- Holds a round encoder board square to a motor's shaft and centred on it.
- Datum: the housing's boss face, on the axis. A steel cup, 0.8 mm thick and 54 mm inside, lies on it.
- Housing: three posts at radius 22 mm, at 0°, 120° and 240°, each with an M2 thread and a pilot bore 4.0 mm wide and 1.2 mm deep. The cup has 4.4 mm holes there.
- Board: 50 mm across, 1.6 mm thick, its near face 5.5 mm from the datum. It has 2.2 mm screw holes over the posts, and 1.5 mm holes at radius 22, at 60° and 200°.
- The cup's own screws have heads 2.4 mm high, at radius 22, at 60°, 180° and 300°.
- Keep the middle free for chip and magnet.
- The board must go on one way only.
- Up to 100 °C; 10,000 a year.

Three spacers joined by a ring make one moulding instead of three loose pieces. PBT with 30 % glass stays stiff and keeps its size at 100 °C.

The posts are 4.7 mm high: 5.5 mm less the cup's 0.8 mm. At 5.8 mm across they leave wall round holes of 2.2 to 2.3 mm for the M2 screws. At 120° and 240°, pilots 3.9 mm wide go through the cup into the housing's 4.0 mm bores. They are 1.7 mm long and stop 0.3 mm short of the floor, so the posts' shoulders seat.

The ring is 2.2 mm wide at radius 22, which leaves the middle open. It is only 2 mm high: 2.7 mm remains above it for the 2.4 mm screw heads.

Two tapered pegs enter the board's 1.5 mm holes. They stand 140° apart while the screws are 120° apart, so the board fits the carrier in only one position. With three equal pilots, though, the carrier itself would fit the housing in three, 120° apart, and take the board round with it. So the post at 0° has no pilot, and the housing's designer is asked to leave out the pilot bore there and keep the M2 thread. As long as the housing has all three bores, the carrier still fits in three positions and misses the need that the board go on one way only. With that bore gone, a carrier turned by 120° lands a pilot on the solid boss face and stands 0.9 mm off its seat. The two pilots are 38 mm apart, enough to keep the board centred. Posts and ring have 1° of draft.

CAD program (build123d, mm):

```python
"""Board carrier. z = 0 is the board's near face; +z points to the housing, whose boss face is at z = 5.5."""

import math
from build123d import *

BOARD = 1.6
REAR_BEARING = (15, 32, 9)
BACK_TOP = 24
BACK_END = BACK_TOP - REAR_BEARING[2]
WAVE_H = 1.6
BACK_BOSS_END = BACK_END - WAVE_H
SHAFT_END = BACK_END - 1
HOLDER_H = 4
SENSE_GAP = 1
CHIP = (4.4, 5, 1.1)
ENCODER_TOP = SHAFT_END - HOLDER_H - SENSE_GAP - CHIP[2]
POST_AT = 22
POST_PILOT = (4, 1.2)
SHIELD_T = 0.8
CARRIER_H, CARRIER_POST_R, CARRIER_PILOT_H = BACK_BOSS_END - SHIELD_T - ENCODER_TOP, 2.9, SHIELD_T + POST_PILOT[1] - 0.3
CARRIER_RING = (2.2, 2)  # width, and a height that clears the heads of the cup's screws
CARRIER_PEGS = [(POST_AT * math.cos(a), POST_AT * math.sin(a)) for a in map(math.radians, (60, 200))]
CLEAR = {2: 2.2, 3: 3.4}
UP = (Align.CENTER, Align.CENTER, Align.MIN)
DOWN = (Align.CENTER, Align.CENTER, Align.MAX)


def polar(r, degrees):
    return r * math.cos(math.radians(degrees)), r * math.sin(math.radians(degrees))


POSTS, SHIELD_POSTS = ([polar(POST_AT, first + 120 * k) for k in range(3)] for first in (0, 60))
PILOTS = POSTS[1:]  # none at 0 degrees, where the housing must lose its pilot bore: only then does the carrier fit just one way

with BuildPart() as carrier:
    with BuildSketch():
        Circle(POST_AT + CARRIER_RING[0] / 2)
        Circle(POST_AT - CARRIER_RING[0] / 2, mode=Mode.SUBTRACT)
    extrude(amount=CARRIER_RING[1], taper=1)
    with BuildSketch():
        with Locations(*POSTS):
            Circle(CARRIER_POST_R)
    extrude(amount=CARRIER_H, taper=1)
    with Locations(*[(x, y, CARRIER_H) for x, y in PILOTS]):
        Cone(POST_PILOT[0] / 2 - 0.05, POST_PILOT[0] / 2 - 0.09, CARRIER_PILOT_H, align=UP)
    with Locations(*CARRIER_PEGS):
        Cone(0.62, 0.68, BOARD - 0.1, align=DOWN)
    with Locations(*POSTS):
        Cone(CLEAR[2] / 2 + 0.06, CLEAR[2] / 2, CARRIER_H + 2, align=UP, mode=Mode.SUBTRACT)

result = carrier.part
```
